- Keeps a trolley's driven wheel on its shaft.
- Shaft: 25 mm, with an M10 thread 25 mm deep in its end. The bolt is M10 x 30.
- Wheel hub: its face is flush with the shaft's end. The bore has a 1 mm chamfer and a keyway that reaches 15.8 mm from the axis.
- The hub face lies at the bottom of a recess, 112 mm across there and 34 mm deep. Nothing may stand out of the recess.
- Load: 1.1 kN pulling the wheel outward when a tyre scrapes sideways on concrete.
- It gets wet with spray.
- 120 a year.

The washer must reach past the keyway, or it would bear on a broken edge. At 44 mm across, with 1 mm edges, it covers the hub out to 21 mm, so 5 mm of land remains even beyond the keyway.

The shaft's end is flush with the hub, so the bolt's preload goes into the shaft and only the side load bends the rim. With 1.1 kN acting about 9 mm outside the bolt's head, an 8 mm thickness sees roughly 20 MPa. The same 8 mm leaves 22 mm of the bolt in its 25 mm thread, so the bolt never bottoms.

I turn it from S235 bar, bore it 10.5 mm and part it off, then zinc it against the spray. Washer and bolt head together stay well inside the recess.

CAD program (CadQuery, mm):

```python
"""Wheel washer."""

import cadquery as cq

WHEEL_WASHER = (44, 8)
WASHER_BORE = 10.5


def ring(outer, bore, length, edge=0.5):
    return (
        cq.Workplane("XY")
        .circle(outer / 2)
        .extrude(length)
        .faces("<Z or >Z")
        .edges()
        .chamfer(edge)
        .cut(cq.Workplane("XY").circle(bore / 2).extrude(length))
    )


result = ring(WHEEL_WASHER[0], WASHER_BORE, WHEEL_WASHER[1], 1)
```
